We need the fixed tube that carries the arm's wiring up through the robot's first axis and keeps the reducer's oil away from it. Heights are from the base's deck face. The deck has a recess 70 mm across and 4 mm deep, with a 52 mm hole below it. The reducer's fixed hub is screwed down on the deck; its bore is 56.4 mm, and an O-ring 56 × 2 lies in its lower edge. Above that, the turning parts leave a 60 mm hole. A 56 × 70 × 8 lip seal in the frame sits from 104 to 112 mm and turns round the tube by ±180° at 144 °/s. Over the seal the frame's hole is 58 mm, up to 121 mm. The wires make a loose bundle of about 19 mm that twists with the axis. The frame is lowered over the tube at assembly. 800 a year.

The lip seal fixes the outside at 56 mm, so the choice left is the wall. I take 3 mm, which leaves a 50 mm bore: more than twice the bundle, so the wires can twist freely. A foot 4 mm thick and 69.96 mm across drops into the deck's recess, and the reducer's hub holds it down. No screws are needed, and the O-ring seals round the tube just above the foot.

The tube is turned from C45 and ground on the 56 mm, where the lip runs. At 144 °/s the lip slides at only 2.5 × 28 = 70 mm/s, so I leave the steel unhardened. 

The top ends at 116 mm, 4 mm above the seal and 5 mm below the end of the frame's hole. The seal comes down over its outer edge blind and lip first, with the whole frame. A 1 mm chamfer is too short and too steep for that: it narrows the end only to 54 mm, at 45°, where a lip seal on a 56 mm shaft wants about 52 mm, at 15 to 30°, or the lip can fold or be cut. So this edge is a 30° lead from 56 to 52 mm, 3.5 mm long and with its corners rounded to 0.5 mm. It begins at 112.5 mm, just above the seal. The bore is chamfered at both ends, where the wires rub: 1 mm at the foot, but 0.5 mm at the top, where the lead leaves only 1 mm of wall and a larger chamfer would make a knife edge.

The part in CadQuery (millimetres):

```python
"""Cable tube. Heights are from the base's sole, 100 mm below the deck face."""

import cadquery as cq

SLIP = 0.04  # comes off a spigot that slides into its seat
DECK_TOP = 100
# diameters and heights
CABLE_TUBE = [
    (50, DECK_TOP - 3),
    (52, DECK_TOP - 4),
    (69 - SLIP, DECK_TOP - 4),
    (70 - SLIP, DECK_TOP - 3.5),
    (70 - SLIP, DECK_TOP),
    (56, DECK_TOP),
    (56, 212.5),
    (52, 216),
    (51, 216),
    (50, 215.5),
]

result = (
    cq.Workplane("XZ")
    .polyline([(d / 2, w) for d, w in CABLE_TUBE])
    .close()
    .revolve(360, (0, 0), (0, 1))
    # both corners of the lip seal's lead
    .edges("%CIRCLE")
    .filter(lambda e: e.Center().z > 212 and e.radius() > 25.9)
    .fillet(0.5)
)
```
